Please design the upper shell of a vacuum floor nozzle, which carries all its mechanisms. x and y start at the middle of the suction channel, y rearward; heights are above the sole's running face.

- Sole: 259 × 68 mm, 3.5 × 25 mm screws at (−50, 5) and (81.5, 5). Its 47.7 × 21.3 mm air spigot enters at y 9.2, height 17. Its fingers hold the pedal's hubs and the link's pins in their bearings from below.
- Brush frame: 7.9 mm sleeves at x ±116, y 0 (the one at x 116 slotted to 9.5 mm along x, for shrinkage), sliding 6 mm down from height 39.5. Springs push it up from washers at height 12.5, on 3.5 × 13 mm screws. At the neck, the frame's rear rail runs at y 32.8 to 40.2, up to height 17.8 when raised; to each side, a rib on it reaches 24.8.
- Pedal: 8.6 mm hubs at x −91, −54 and 91, y −8, height 34. Its 28 mm tread is at x −74 and turns 35°; it reaches 25 mm ahead of the hubs' axis and 47 mm behind. Its apron, 30 mm behind the axis and 23 mm down, fills the shell's window under the raised tail. Cams 4 mm thick sit at x ±102.5.
- Neck link: 6 mm pins at x ±40.8, y 22.5, height 11; 105 N on one. Arms at x ±35.3 to 38.5, with heels that stop on the shell at height 39.
- Hose: 30.4 mm cuff from the rear, height 34.

Limits: 320 wide, 85 high. Indoor use, 300,000 a year.

So many bearings in one shell call for a moulding whose core forms them all in one pull. I choose injection-moulded ABS with 2 mm walls and ribs 1.6 mm thick at their free edge. Draft thickens the tallest, the duct's walls, to about 2.6 mm at the root, so sink marks may show on the skin above them.

The hub and pin bearings are saddles open toward the sole, with 0.15 mm of play a side, so pedal and link drop in and no cross cores are needed. Only the hose's seat needs a slide, from the rear.

Two posts, 7.6 mm at the root and slightly tapered, guide the brush frame. A 10.8 mm shoulder at height 39.5 stops it when raised, and a pilot hole in each post takes the washer's screw.

Under a pull, the link's arms could bend inward and slip their pins out of the saddles. A rib from each side of the air duct ends less than 1 mm from the arm and stops that.

The shell is 274 mm wide, with a crown 47 mm high. Only the cover over the duct rises to about 71 mm. A recess behind the tread takes the pedal's tail.

The model, in CadQuery:

```python
"""Housing, modelled upside down: z = 0 is the sole's running face and +z points to the floor, so height 17 is z = -17. x and y are the brief's."""

from math import copysign, cos, dist, radians, tan
import cadquery as cq

WALL, RIB, PLAY = 2, 1.6, 0.15  # PLAY: a side, in running fits
DRAFT, FINE = 1, 0.6  # FINE: draft of ribs, posts and bores
HALF, FRONT, REAR, REAR_MID, RIM, DEEP = 137, -46.5, 47, 54.5, -9, -72
FRONT_LEAN, REAR_LEAN, FRONT_R, REAR_R, EDGE_R = 18, 16, 6, 8, 4
CROWN_AT, CROWN_R = (30, 84), 131
HUMP = [(-36, 48, -25), (-20, 60, -51), (0, 68, -66), (25, 70, -70), (50, 70, -71.5)]  # y, width and z of the duct cover
HUMP_BACK = (0.6, 0.4, 0.3, 0, 0)  # its inside steps back by so much of the wall, which keeps the steep front even
NOTCH, SADDLE_X, HOOD, NOTCH_TOP = 39.2, 40.8, 38, -19
TRAY_W, TRAY_Z, TRAY_FLARE = 44, -38, 20  # a recess in which the pedal's tail lands
WELL, WELL_Y, WELL_TOP = (48, 21.6, 3), 9.2, -17  # the duct that the sole's air spigot enters
DUCT_Z, DUCT_D, STUB_END = -34, 30.4, 30  # the seat of the hose's cuff
GUARD_Y, GUARD_GAP = 16, 0.6  # a rib from each side of the duct to the link's arm
SCREWS = [(-50, 5), (81.5, 5)]
SCREW_D = 3.5
PILOT = 2.9
PILOT_ENDS = (-35.5, -41)
BOSS_TOP = -22
RAIL = 1.2
ROLLER_X = 102.5
POST_X = 116
POST_D = 7.6
POST_ROOT = -40
CUP_D = 11.8
SLEEVE_END = -39.5
SPRING_SEAT = -12.5
SHAFT = (-8, -34)
HUB_R = 4.3
JOURNALS = (-91, -54, 91)
ARM_T = 4.2  # a cam's 4 mm, and 0.1 mm a side
ROCKER_X = -74
ROCKER_W = 28
NOSE = (-25, 3)
APRON = (30, 23)
PIVOT_Y, PIVOT_Z, PIVOT_D, HEEL = 22.5, -11, 6, 28  # close to the floor, so that drag doesn't tip the head
LINK_X = 38.5
CHEEK = 3.2
POSTS = [(-POST_X, 0), (POST_X, 0)]
WELL_BACK = WELL_Y + WELL[1] / 2
SIDES = (-1, 1)
ALONG_X, ALONG_Y = "YZ", "ZX"  # features along x are placed by (y, z), those along y by (z, x)


def slope(degrees):
    return tan(radians(degrees))


def pad(spots, size, z0, z1, draft=FINE, on="XY"):
    """Bosses, ribs or pockets that narrow by draft from z0 to z1. size, at z0: a diameter, or length, width and corner radius."""
    sections = []
    for z, less in ((z0, 0), (z1, abs(z1 - z0) * slope(draft))):
        section = cq.Sketch()
        if not isinstance(size, tuple):
            section.circle(size / 2 - less)
        else:
            section.rect(size[0] - 2 * less, size[1] - 2 * less)
            if len(size) == 3:
                section.vertices().fillet(size[2] - less)
        sections.append(section.moved(cq.Location((0, 0, z))))
    feature = cq.Workplane("XY").placeSketch(*sections).loft(ruled=True).val()
    return cq.Workplane(on).pushPoints(spots).eachpoint(lambda spot: feature.moved(spot), True)


def saddle(body, x, centre, d, top):
    """Cuts a bearing into a rib at x, open toward the sole."""
    return (
        body
        .cut(pad([(x, centre[0])], (4, d + 2 * PLAY), centre[1], top, -DRAFT))
        .cut(pad([centre], d + 2 * PLAY, x - 2, x + 2, 0, ALONG_X))
    )


def shell(inset):
    """The housing's body, so far inside its skin."""
    # covers the duct
    upright = cq.Plane.named("XZ").location
    sections = [
        cq.Sketch()
        .trapezoid(width - 2 * inset, 40 - 2.2 * inset, 90 - 2 * DRAFT, angle=180)
        .vertices()
        .fillet(16 - inset)
        .moved(upright * cq.Location((0, z + 20, -y - inset * back)))
        for (y, width, z), back in zip(HUMP, HUMP_BACK)
    ]
    cover = cq.Solid.makeLoft([face.outerWire() for section in sections for face in section])
    hump = cq.Workplane(obj=cover).intersect(
        cq.Workplane("XY", origin=(0, HOOD + 1 + inset - HALF / 2, RIM - 12 - HALF / 2)).box(HALF, HALF, HALF)
    )

    plans = []
    for z in (RIM + inset, DEEP):
        side = HALF - inset - (RIM - z) * slope(DRAFT)
        front, rear = ((RIM - z) * slope(a) + inset / cos(radians(a)) for a in (FRONT_LEAN, REAR_LEAN))
        outline = (
            cq.Workplane("XY")
            .moveTo(-side, REAR - rear)
            .lineTo(-side, FRONT + front)
            .lineTo(side, FRONT + front)
            .lineTo(side, REAR - rear)
            .threePointArc((0, REAR_MID - rear), (-side, REAR - rear))
            .close()
        )
        plans.append(
            cq.Sketch()
            .face(outline.val())
            .vertices("<Y")
            .fillet(FRONT_R - inset)
            .reset()
            .vertices(">Y")
            .fillet(REAR_R - inset)
            .moved(cq.Location((0, 0, z)))
        )
    crown = cq.Workplane("YZ", origin=(0, *CROWN_AT)).circle(CROWN_R - inset).extrude(1.5 * HALF, both=True)
    grow = inset * (1 / cos(radians(TRAY_FLARE)) - slope(TRAY_FLARE))
    tray = pad([(ROCKER_X, REAR)], (TRAY_W + 2 * grow, 2 * (REAR + grow), 6 + grow), TRAY_Z + inset, DEEP, -TRAY_FLARE)
    return (
        cq.Workplane("XY")
        .placeSketch(*plans)
        .loft(ruled=True)
        .intersect(crown)
        .faces("%CYLINDER")
        .edges()
        .fillet(EDGE_R - inset)
        .union(hump)
        .cut(tray)
    )


neck_notch = pad([(0, HOOD + 20)], (2 * NOTCH, 40), DEEP, 0, -FINE)

ribs = (
    pad([(0, WELL_Y)], (WELL[0] + 2 * RIB, WELL[1] + 2 * RIB, WELL[2] + RIB), WELL_TOP, DEEP, -FINE)
    .union(pad([(0, GUARD_Y)], (2 * (LINK_X - CHEEK - GUARD_GAP), RAIL), WELL_TOP, DEEP, -FINE))  # keeps the link's arms from springing out of their saddles
    .cut(pad([(0, WELL_Y)], WELL, WELL_TOP, DEEP))
    .union(pad([(DUCT_Z, 0)], DUCT_D + 2 * RIB, STUB_END, WELL_BACK + 0.5, -FINE, ALONG_Y))  # the hose's cuff snaps through it
    .cut(pad([(DUCT_Z, 0)], DUCT_D - 0.2, WELL_Y, STUB_END, -FINE, ALONG_Y))
    .union(pad(SCREWS, 2 * SCREW_D, BOSS_TOP, DEEP, -FINE))
)
for spot, end in zip(SCREWS, PILOT_ENDS):
    ribs = ribs.cut(pad([spot], PILOT, BOSS_TOP, end))
ribs = (
    ribs
    .union(pad(POSTS, CUP_D - 1, SLEEVE_END, DEEP, -FINE))  # guide posts, with a shoulder for the raised brush frame; a washer on each seats its spring
    .union(pad(POSTS, POST_D, SLEEVE_END, SPRING_SEAT))
    .cut(pad(POSTS, PILOT + 0.1, SPRING_SEAT, POST_ROOT))
    .union(pad([(x, SHAFT[0]) for x in JOURNALS], (RIB, 16), SHAFT[1] + 7, DEEP, -FINE))
)
for x in JOURNALS:
    ribs = saddle(ribs, x, SHAFT, 2 * HUB_R, NOTCH_TOP)
for side in SIDES:
    ribs = ribs.union(
        pad([(side * (ROLLER_X + ARM_T / 2 + 1.2), SHAFT[0])], (RIB, 2 * HUB_R), SHAFT[1] + HUB_R, DEEP, -FINE)
    )  # keeps the cam on the shaft
    # wall of the neck's notch, with the link's bearing, a gap for the brush frame's rail, and the ledge that stops the link's heel
    ribs = ribs.union(pad([(side * SADDLE_X, 38)], (RIB, 52), RIM, DEEP, -FINE))
    ribs = ribs.cut(
        cq.Workplane("YZ", origin=(side * SADDLE_X, 0, 0))
        .polyline([(32, 0), (32.3, NOTCH_TOP), (41, NOTCH_TOP), (47, RIM), (47, 0)])
        .close()
        .extrude(2, both=True)
    )
    ribs = saddle(ribs, side * SADDLE_X, (PIVOT_Y, PIVOT_Z), PIVOT_D, 0)
    ribs = ribs.union(pad([(side * (LINK_X - CHEEK / 2), 24)], (RIB, 32), PIVOT_Z - HEEL, DEEP, -FINE))
ribs = ribs.intersect(shell(WALL / 2))

front, rear = (SHAFT[0] + copysign(dist(lip, (0, 0)) + 0.5, lip[0]) for lip in (NOSE, APRON))
housing = (
    shell(0)
    .cut(shell(WALL))
    .cut(pad([(ROCKER_X, (front + rear) / 2)], (ROCKER_W + 0.8, rear - front), NOTCH_TOP, DEEP, 0))  # the pedal's window
    .union(ribs)
    .cut(neck_notch)
)

result = housing
```
